The rear of a rolling camera head needs a closure that also carries the head on a fixed spindle. Distances count forward from the fork's rear end face. The fork is 80 mm wide, reaches 49 mm above and 54 mm below the roll axis, and leans in by 4° from 10 mm below it. Its corners are rounded to 10 mm. It has a 75 mm round room and M4 threads at ±28 mm, 38 mm up and 41 mm down.

Two angular contact bearings, 25 x 37 x 7, lie back to back at 1 to 8 and 16 to 23 mm, with an 8 mm spacer between their outer rings and another between their inner ones. Behind them comes a 28 x 40 x 7 seal, and a fixed guard faces the cap at −10.4 mm. A roll motor, 12 x 10 mm, lies 28.75 mm below the axis from −6 to 26 mm, held on a plate at 26 mm, which takes four M2 screws on a 41.5 mm circle, at 45° to the upright. A circuit board stands on three M3 posts on a 60 mm circle, one of them level with the axis on the left, looking forward.

A bump pushes the fork back with 3 kN. Sewage behind, 10 m of water; 30 a year.

The 3 kN must reach the bearings without loading a screw. I therefore leave a shoulder of 33 mm bore in front of the forward bearing. It pushes straight on the outer ring, with 220 mm² of contact and about 14 MPa. A snap ring behind the rear bearing holds the other way.

It is milled from 6061 and anodised, and the seats of bearings and seal are bored in one set-up so that the seal runs true. The bearings sit in a 46 mm boss with 4.5 mm of wall, whose end face takes the motor's plate.

The 10 mm flange continues the fork's outline. A 6 mm spigot with an O-ring closes the round room, and the four M4 heads are sunk 4.4 mm, clear of whatever stands behind.

The motor is longer than the boss allows, so its tail dips into a 20 x 11 mm pocket. The 3 mm floor left there keeps the water out.

The part in OpenSCAD (millimetres):

```openscad
// Fork cap. Closes the fork and carries the roll bearings; z = 0 is its rear face, 10 behind the fork's end face.
//
// A head-on bump goes from its own shoulder through the two angular contact bearings, which stand back to back and bear 8 kN, to the spindle's shoulder.

$fn = 96;

PITCH_M2 = 0.4;
PITCH_M3 = 0.5;
CLEAR_M4 = 4.5;
LEAD_IN = 0.5;
RUN = 0.06;
GROOVE = [1.15, 2.1];  // O-ring cord 1.5: depth and width of its groove
B71805 = [25, 37, 7];
ROLL_SEAL = [28, 40, 7];
CAP_T = 10;
FORK_HALF = 40;
FORK_TOP = 49;
FORK_LOW = -54;
FORK_EDGE = 10;
CREASE_Y = -10;
CREASE_ANGLE = 4;
ROOM_D = 75;
CAP_SPIGOT = 6;
MOTOR_ROOM_FLOOR = 3;
CAP_SCREWS = [for (y = [38, -41], s = [1, -1]) [s * 28, y]];
CAP_COUNTERBORE = 4.4;
CAP_BOSS = 46;
CAP_BOSS_END = 36;
CAP_PLATE_CIRCLE = 41.5;
ROLL_M = 0.5;
ROLL_TEETH = [17, 98];
ROLL_CENTRES = ROLL_M * (ROLL_TEETH[0] + ROLL_TEETH[1]) / 2;
ROLL_SEAT = [11, 33];
ROLL_SHOULDER = 33;
ROLL_CLIP = [38.2, 2.3, 1.5];  // snap ring SB 37: groove, wide, thick
HEAD_POST_CIRCLE = 60;
HEAD_POST_ANGLES = [0, 120, 240];

face = CAP_T + CAP_SPIGOT;
seal = ROLL_SEAL[2] + 0.3;
eps = 0.01;

// Half the section of a round piece, from [diameter, z] corners.
module turned(points)
    rotate_extrude($fn = 192)
        polygon([for (p = points) [p[0] / 2, p[1]]]);

module pad(x0, x1, y0, y1, r)
    offset(r = r) offset(delta = -r)
        translate([x0, y0]) square([x1 - x0, y1 - y0]);

// A hole down from the origin.
module drill(d, depth)
    translate([0, 0, -depth]) cylinder(d = d, h = depth + eps);

// A blind thread, with its core hole two pitches deeper.
module tap(m, depth, pitch) {
    drill(m, depth);
    drill(m - pitch, depth + 2 * pitch);
}

// Corners of an O-ring's groove about z, on a shaft that enters the bore d.
function ring_groove(d, z, gap) =
    let (depth = GROOVE[0], width = GROOVE[1])
    [[d - gap, z - width / 2], [d - 2 * depth, z - width / 2],
     [d - 2 * depth, z + width / 2], [d - gap, z + width / 2]];

// The sides lean in below the crease.
module fork_section() {
    drop = CREASE_Y - FORK_LOW;
    difference() {
        pad(-FORK_HALF, FORK_HALF, FORK_LOW, FORK_TOP, FORK_EDGE);
        for (s = [0, 1])
            mirror([s, 0])
                polygon([
                    [FORK_HALF, CREASE_Y],
                    [FORK_HALF - drop * tan(CREASE_ANGLE), FORK_LOW],
                    [FORK_HALF + 2, FORK_LOW],
                    [FORK_HALF + 2, CREASE_Y]
                ]);
    }
}

module motor_room()
    translate([0, 0, MOTOR_ROOM_FLOOR])
        linear_extrude(face - MOTOR_ROOM_FLOOR + eps)
            pad(-10, 10, -ROLL_CENTRES - 5.5, -ROLL_CENTRES + 5.5, 4.5);

module spigot_and_boss()
    turned(concat(
        [[0, CAP_T - eps], [ROOM_D - RUN, CAP_T - eps]],
        ring_groove(ROOM_D, CAP_T + CAP_SPIGOT / 2, RUN),
        [[ROOM_D - RUN, face - LEAD_IN], [ROOM_D - RUN - 2 * LEAD_IN, face],
         [CAP_BOSS, face], [CAP_BOSS, CAP_BOSS_END], [0, CAP_BOSS_END]]
    ));

module roll_bore() {
    clip = ROLL_SEAT[0] - ROLL_CLIP[2] - 0.1;  // groove for the snap ring
    turned([
        [0, -eps],
        [ROLL_SEAL[1] + 2 * (LEAD_IN + eps), -eps],
        [ROLL_SEAL[1], LEAD_IN],
        [ROLL_SEAL[1], seal],
        [B71805[1], seal],
        [B71805[1], clip],
        [ROLL_CLIP[0], clip],
        [ROLL_CLIP[0], ROLL_SEAT[0]],
        [B71805[1], ROLL_SEAT[0]],
        [B71805[1], ROLL_SEAT[1]],
        [ROLL_SHOULDER, ROLL_SEAT[1]],
        [ROLL_SHOULDER, CAP_BOSS_END + eps],
        [0, CAP_BOSS_END + eps]
    ]);
}

difference() {
    union() {
        linear_extrude(CAP_T) fork_section();
        spigot_and_boss();
    }
    roll_bore();
    motor_room();  // room for the roll motor's tail
    for (a = [45 : 90 : 315])
        rotate([0, 0, a])
            translate([CAP_PLATE_CIRCLE / 2, 0, CAP_BOSS_END])
                tap(2, 5, PITCH_M2);
    for (a = HEAD_POST_ANGLES)
        rotate([0, 0, a])
            translate([HEAD_POST_CIRCLE / 2, 0, face])
                tap(3, 7, PITCH_M3);
    for (p = CAP_SCREWS)
        translate(p) mirror([0, 0, 1]) {
            drill(CLEAR_M4, CAP_T + eps);
            drill(8, CAP_COUNTERBORE);
        }
}
```
